Staff push a 200 kg cleaning robot by a loop behind its body. The loop is made in two halves; this is the right one. Sizes are in the loop's plane, from the middle of the root axis.

- Root: a steel plug at 144 to the right, 25 in diameter, with a spigot 20.7 × 6 that goes into this part.
- Middle: it meets the left half on the centre line, over an inner sleeve of 20.6 that reaches 35 into each.
- The body wall is passed through a hole of 26, straight out to the side.
- The grip runs across the back, its axis at least 110 behind the root, with room for a gloved hand.
- A thumb switch hangs under the grip, 135 from the middle, on two 3.5 tapping screws, 48 apart sideways. Its 3 mm lead runs inside and leaves downward, 16 from the plug, through an 8 mm grommet.
- 500 N on the grip, in any direction.
- 2,000 a year.

Plug, sleeve and hidden lead all ask for a tube, and the wall hole sets its size: 25 mm outside. A 2 mm wall gives a bore of 21, which fits the 20.7 spigot and the 20.6 sleeve. S235 welds to the plug and takes powder coating.

From the root the tube runs straight out to pass the wall, turns through 135° on a radius of 40, then sweeps on a radius of about 212 into a straight of 80 at the middle. The grip's axis lies 130 behind the root, and the half is 254 wide over the tube.

With 500 N at the middle, each half takes 250 N. A pull bends it most where the loop is widest: at most 250 × 242 = 60.5 N m, which is 79 MPa over the section's 770 mm³. At the grommet's hole a downward push gives about as much, with a local peak at the hole's edge.

All holes go through the lower wall only: two pilots of 2.8 for the switch, 6 for its lead between them, and 8 for the grommet.

The part in OpenSCAD (millimetres):

```openscad
// Right handle.

$fn = 96;
eps = 0.01;

PILOT = 2.8;
HANDLE_D = 25;
HANDLE_WALL = 2;
HANDLE_BEND = 40;
HANDLE_TURN = 135;
HANDLE_ROOT = 90;
HANDLE_HALF = 242;
HANDLE_FLAT = 80;
HANDLE_ARC = (HANDLE_HALF - HANDLE_BEND * (1 - sin(HANDLE_TURN)) - HANDLE_FLAT) / sin(HANDLE_TURN);
HANDLE_BACK = -(HANDLE_BEND + HANDLE_ARC) + (HANDLE_BEND - HANDLE_ARC) * cos(HANDLE_TURN);
PLUG_COLLAR = 54;
TUBE_ROOT = HANDLE_ROOT + PLUG_COLLAR;
SWITCH_Y = -135;
SWITCH_SCREWS = [for (y = [SWITCH_Y + 24, SWITCH_Y - 24])
    [HANDLE_BACK + HANDLE_ARC - sqrt(pow(HANDLE_ARC, 2) - pow(y + HANDLE_FLAT, 2)), y]];
SWITCH_LEAD = (SWITCH_SCREWS[0] + SWITCH_SCREWS[1]) / 2;
ROOT_LEAD = [0, -TUBE_ROOT - 16];

BEND_STEPS = 90;
BOW_STEPS = 48;

// Direction across the tube, after it has turned by a
function across(a) = [cos(a), -sin(a)];

// Stations along the centre line, each [point, turn]; extra lengthens both ends
function handle_path(extra = 0) = concat(
    [[[0, -TUBE_ROOT + extra], 0]],
    [for (i = [0 : BEND_STEPS])
        let (a = HANDLE_TURN * i / BEND_STEPS)
        [[-HANDLE_BEND, HANDLE_BEND - HANDLE_HALF] + HANDLE_BEND * across(a), a]],
    [for (i = [1 : BOW_STEPS])
        let (a = HANDLE_TURN + (180 - HANDLE_TURN) * i / BOW_STEPS)
        [[HANDLE_BACK + HANDLE_ARC, -HANDLE_FLAT] + HANDLE_ARC * across(a), a]],
    [[[HANDLE_BACK, -0.1 + extra], 180]]
);

// A round bar of diameter d swept along the path
module sweep_round(path, d) {
    n = $fn;
    last = len(path) - 1;
    points = [for (s = path, j = [0 : n - 1])
        let (b = 360 * j / n, p = s[0] + d / 2 * cos(b) * across(s[1]))
        [p[0], p[1], d / 2 * sin(b)]];
    sides = [for (i = [0 : last - 1], j = [0 : n - 1])
        let (k = (j + 1) % n)
        [i * n + j, (i + 1) * n + j, (i + 1) * n + k, i * n + k]];
    caps = [
        [for (j = [0 : n - 1]) j],
        [for (j = [0 : n - 1]) last * n + n - 1 - j]
    ];
    polyhedron(points = points, faces = concat(sides, caps), convexity = 6);
}

// The loop is bent in two halves that meet on the centre line
module handle_half() {
    difference() {
        sweep_round(handle_path(), HANDLE_D);
        sweep_round(handle_path(eps), HANDLE_D - 2 * HANDLE_WALL);
    }
}

// A hole through the lower wall only
module wall_hole(spot, d) {
    translate([spot[0], spot[1], -HANDLE_D])
        cylinder(d = d, h = HANDLE_D);
}

difference() {
    handle_half();
    for (spot = SWITCH_SCREWS)
        wall_hole(spot, PILOT);
    wall_hole(SWITCH_LEAD, 6);
    wall_hole(ROOT_LEAD, 8);
}
```
